On a drone's landing gear, a level brace of 16 mm tube meets a leg of 28 mm tube at 73.4°, with both axes in one plane. This part is one half of the joint there; its partner closes from the other side of that plane. From the crossing of the axes, the brace's end lies 22 mm away at some joints and 27 mm at others. A hard landing loads the brace with 320 N along its length. The joint must go on after the leg is built, without holes in either tube, and stand grass, mud and chemicals. Four joints an aircraft make 4,000 halves a year.

With no holes allowed, the joint has to grip, so the half is a shell that screws draw onto both tubes. It stops 0.5 mm short of the middle plane. The 1 mm gap between the halves lets the screws squeeze the tubes before the halves meet.

The leg's sleeve is 48 mm long. The brace's runs to 84 mm from the crossing, which leaves a seat of 57 to 62 mm for either end position. Walls are 3 mm, and a flat web joins the two sleeves.

Five 3.5 mm tapping screws pass through 8 mm high bosses: two on each side of the brace and one beyond the leg. Glass-filled nylon is stiff and does not corrode, but it creeps, and the screws can lose half their pull. Injection moulding forms seats, bosses and clear holes in one shot, with the core on the tubes' side. Slip at 320 N depends on friction and has to be tested.

The grip on the brace comes from the outer pair of screws, 70 mm from the crossing and 12.5 mm to each side of the brace's axis. The inner two stand 25 and 17.5 mm from the crossing, both short of a brace that ends at 27 mm, and the screw beyond the leg offsets one of them. Without the outer pair, by levers about the leg's axis, the brace would get at most (20.4 + 20.3 - 20) / 25.9 = 0.8 of one screw's pull. With a friction of 0.2 on both sides, each screw would have to keep 320 / (2 x 0.2 x 0.8) = 1,000 N, more than a 3.5 mm thread in nylon holds for long. With it, even if the brace bears only at the sleeve's far end, it gets (20.4 + 20.3 - 20 + 63.5 + 70.7) / 80.5 = 1.9 times one screw's pull, and 420 N a screw is enough. The designer of the other half is asked for the same two bosses, 8 mm high, with 2.9 mm pilot holes.

The part in FreeCAD (millimetres):

```python
"""Tee front."""

import math
import FreeCAD as App
import Part
from FreeCAD import Vector

FRAME_Z = 660
FRAME_H = 65
FRAME_SIDE = 207
FRAME_LOW = FRAME_Z - FRAME_H / 2
LEG_X = 236
LEG_D = 28
LEG_LEAN = 6.2
LEG_SPLAY = 16
BRACE_D = 16
BRACE_Z = 217
TEE_WALL = 3
TEE_L = 48
TEE_SOCKET = 84
CLAMP_GAP = 0.5


def sin(a):
    return math.sin(math.radians(a))


def cos(a):
    return math.cos(math.radians(a))


def tan(a):
    return math.tan(math.radians(a))


def peg(d, at, length, draft):
    """An upright cone that narrows by its draft from d at its foot."""
    return Part.makeCone(d / 2, d / 2 - length * tan(draft), length, at)


def rod(d, start, end):
    """A cylinder along the x axis."""
    return Part.makeCylinder(d / 2, end - start, Vector(end, 0, 0), Vector(-1, 0, 0))


def turned(shape, angle):
    return shape.rotated(Vector(0, 0, 0), Vector(0, 0, 1), angle)


def outline(corners, z, inset=0):
    """A wire from counterclockwise corners (x, y) or (x, y, radius), with its sides moved in by inset."""
    points = [Vector(c[0], c[1], z) for c in corners]
    runs = [(points[k] - points[k - 1]).normalize() for k in range(len(points))]
    inward = [Vector(-run.y, run.x, 0) for run in runs]
    arcs = []
    for k, point in enumerate(points):
        a, b = inward[k], inward[(k + 1) % len(points)]
        mitre = (a + b) * (1 / (1 + a.dot(b)))
        if len(corners[k]) > 2:
            radius = corners[k][2]
            centre = point + mitre * radius
            middle = (a + b).normalize()
            arcs.append([centre - n * (radius - inset) for n in (a, middle, b)])
        else:
            arcs.append([point + mitre * inset])
    edges = []
    for k, arc in enumerate(arcs):
        edges.append(Part.LineSegment(arcs[k - 1][-1], arc[0]).toShape())
        if len(arc) == 3:
            edges.append(Part.Arc(*arc).toShape())
    return Part.Wire(edges)


def drafted(corners, z, length, draft):
    """A prism that stands on z and narrows by its draft."""
    return Part.makeLoft([outline(corners, z), outline(corners, z + length, length * tan(draft))], True, True)


HOOP = App.Placement(Vector(0, -FRAME_SIDE, FRAME_LOW), App.Rotation(Vector(1, 0, 0), 90 - LEG_LEAN))


def leg_point(down):
    return Vector(LEG_X + down * sin(LEG_SPLAY), -down * cos(LEG_SPLAY), 0)


def brace_point(z):
    return HOOP.multVec(leg_point((FRAME_LOW - z) / cos(LEG_LEAN) / cos(LEG_SPLAY)))


# The brace runs through the frame's middle to the opposite leg
here = brace_point(BRACE_Z - (BRACE_D / 2 + 1))
brace_way = Vector(-here.x, -here.y, 0)
leg_up = HOOP.Rotation.multVec(Vector(-sin(LEG_SPLAY), cos(LEG_SPLAY), 0))
TEE_ANGLE = round(math.degrees(brace_way.getAngle(leg_up)), 2)
# The pair at x = 70 grips the brace, which begins only at 22 or 27
TEE_SCREWS, TEE_BOSS = [(25, 12.5), (17.5, -12.5), (70, 12.5), (70, -12.5), (-20 * sin(TEE_ANGLE), 20 * cos(TEE_ANGLE))], 8


def tee_rooms():
    """The seats of leg and brace, and the screws' clear holes."""
    holes = [peg(3.9, Vector(x, y, CLAMP_GAP), TEE_BOSS, 0.6) for x, y in TEE_SCREWS]
    return [turned(rod(LEG_D, -TEE_L, TEE_L), TEE_ANGLE), rod(BRACE_D, 0, TEE_SOCKET + 5), *holes]


parts = []
for d, angle, start, end, reach in ((LEG_D, TEE_ANGLE, -TEE_L / 2, TEE_L / 2, 20), (BRACE_D, 0, 0, TEE_SOCKET, 14)):
    ends = drafted([(start, -reach), (end, -reach), (end, reach), (start, reach)], CLAMP_GAP, reach, 2)
    # The drafted ends trim the sleeve to length
    sleeve = rod(d + 2 * TEE_WALL, start - 1, end + 1).common(ends)
    parts.append(turned(sleeve, angle))
parts.append(drafted([(9, -20, 3), (25, -18, 6), (40, -8), (40, 8), (32, 19, 6), (18, 20, 3)], CLAMP_GAP, TEE_WALL, 3))
parts += [peg(9, Vector(x, y, CLAMP_GAP), TEE_BOSS, 2) for x, y in TEE_SCREWS]

tee = parts[0].multiFuse(parts[1:]).removeSplitter()
for room in tee_rooms():
    tee = tee.cut(room)

result = tee.removeSplitter()
Part.show(result)
```
